On our drone a carbon tube carries the lift motors along each boom, under the wing. This part hangs that tube from the wing's main joiner: two per aircraft, 300 a year.

Datum is the joiner's axis, which runs spanwise. Round it lies a carbon bush, 27 outside. The boom's tube runs fore and aft, 20 wide and 30 high. Its middle is 63 below the datum, and it leans 9° outward. With one front motor at full thrust the tube pushes up with 790 N, along that lean; with a rear one it can pull down.

The boom's plastic shell has a flat 23.5 below the datum, with a 40 mm hole. The part goes in through that hole and must hang there by itself while the tube is slid through. Only then is the tube made fast, from above. Four signal leads up to 3.5 thick pass fore and aft about 18 below the datum. Power leads run beside the part, 21 each side of the middle.

The hole sets the plan: 32 × 22 has a diagonal of 38.8 and passes 40. Above, a ring closes round the bush. Below, a leaning window takes the tube with 0.18 of glue all round. Between them is a second window, 22 wide, for the signal leads.

An upward 790 N goes through two legs of 5 × 22, at 3.6 MPa on average. It leans 9°, so 124 N of it push sideways: the outer leg then carries 5.1 MPa, and over the 26 of the upper window's height both legs bend at about 9 more. That makes about 14 MPa. The bridge over the tube is about 7 thick in the middle and spans 22, so it bends at about 15 MPa. PA12 has room for both. A shape with crossing windows and a 9° lean suits sintering.

Pegs of 3 mm reach 23 to each side and rest on the hole's edge, so the part hangs unaided. The tube's window is flared at both ends, to lead the tube in. A 3 mm port runs down into a groove round the window, 4 wide and 0.8 deep. Epoxy injected there spreads round the tube until it shows at both ends.

CAD program (build123d, mm):

```python
"""Main saddle."""

import math
from collections import namedtuple
from build123d import *

BOND = 0.18  # glue round the boom's tube
WING_Z = 373
INCIDENCE = 3
BOOM_X = 505
Spar = namedtuple("Spar", "y z d bore reach")
SPARS = [Spar(102, 12.5, 25, 22, 800), Spar(204, 10.5, 12, 10, 680)]  # main and rear joiner tubes
SLEEVE_WALL = 1
BOOM_Z = 315
ROTOR_LEAN = 9
BOOM_SPAR = (20, 30, 1.5)
BOOM_SPAR_Z = 2
SADDLE = (32, 22)
SADDLE_RING = 2.4
SADDLE_FOOT = -19
SADDLE_LEAD, SADDLE_PEG = (1.5, 2), (3, 23)  # the lead-in at each end of its window; diameter and reach of the pegs by which it hangs in the shell while the tube goes in
GLUE_PORT, GLUE_GROOVE = 3, (4, 0.8)  # the hole down a saddle, and the groove round its window, through which the epoxy is injected
PYLON_DROP = 11
WING = Pos(0, 0, WING_Z) * Rot(-INCIDENCE, 0, 0)
BOOM_AXIS = Pos(BOOM_X, 0, BOOM_Z)
BIG = 2000


def slab(x=(-BIG, BIG), y=(-BIG, BIG), z=(-BIG, BIG)):
    """A box between pairs of limits."""
    return Solid.make_box(abs(x[1] - x[0]), abs(y[1] - y[0]), abs(z[1] - z[0]), Plane((min(x), min(y), min(z))))


def about(middle, half):
    return middle - half, middle + half


def rod(d, start, way, long):
    return Solid.make_cylinder(d / 2, long, Plane(start, z_dir=way))


def facing(y):
    """The plane of a frame at y; it looks forward."""
    return Plane.XZ.offset(-y)


def spot(place, x=0.0, y=0.0, z=0.0):
    return (place * Pos(x, y, z)).position


def sleeve_d(spar):
    return spar.d + 2 * SLEEVE_WALL


def saddle_place(spar):
    """Upright, on a joiner's axis."""
    return Pos(spot(WING, BOOM_X, spar.y, spar.z))


def peg_height(spar):
    """Where a saddle's pegs lie on the boom's flat."""
    return (SADDLE_PEG[0] / 2 - spar.z - PYLON_DROP) / math.cos(math.radians(INCIDENCE))


def make_saddle(spar):
    """Rings a joiner's bush above and the boom's tube below; the wires pass through its upper window.
    The tube goes in dry, and epoxy is injected until it shows at both ends of the lower window."""
    wide, r, in_saddle = SADDLE[0], sleeve_d(spar) / 2, saddle_place(spar).inverse()
    axis, half, (flare, lead), (peg, reach) = spot(in_saddle * BOOM_AXIS).Z, min(SADDLE[1] / 2, r + SADDLE_RING), SADDLE_LEAD, SADDLE_PEG
    middle = Pos(0, 0, axis) * Rot(0, ROTOR_LEAN, 0) * Pos(0, 0, BOOM_SPAR_Z)
    window = lambda y, grow: middle * Location(facing(y)) * RectangleRounded(BOOM_SPAR[0] + 2 * grow, BOOM_SPAR[1] + 2 * grow, BOOM_SPAR[2] + grow - 0.5)
    throat = [window(y, BOND + grow) for y, grow in ((-half, flare), (lead - half, 0), (half - lead, 0), (half, flare))]
    groove = [window(y, BOND + GLUE_GROOVE[1]) for y in about(0, GLUE_GROOVE[0] / 2)]
    with BuildPart() as saddle:
        add(slab(about(0, wide / 2), about(0, half), (axis + SADDLE_FOOT, 0)))
        add([rod(2 * (r + SADDLE_RING), (-wide / 2, 0, 0), (1, 0, 0), wide), rod(peg, (-reach, 0, peg_height(spar)), (1, 0, 0), 2 * reach)])
        add(rod(2 * r + 0.3, (-wide, 0, 0), (1, 0, 0), 2 * wide), mode=Mode.SUBTRACT)
        add(slab(about(0, wide / 2 - 5), z=(axis + BOOM_SPAR_Z + BOOM_SPAR[1] / 2 + 7, -r - 2)), mode=Mode.SUBTRACT)
        loft(throat, ruled=True, mode=Mode.SUBTRACT)
        loft(groove, ruled=True, mode=Mode.SUBTRACT)
        add(rod(GLUE_PORT, (0, 0, axis), (0, 0, 1), 2 * r - axis), mode=Mode.SUBTRACT)
    return saddle.part


main_saddle, rear_saddle = map(make_saddle, SPARS)

result = main_saddle
```
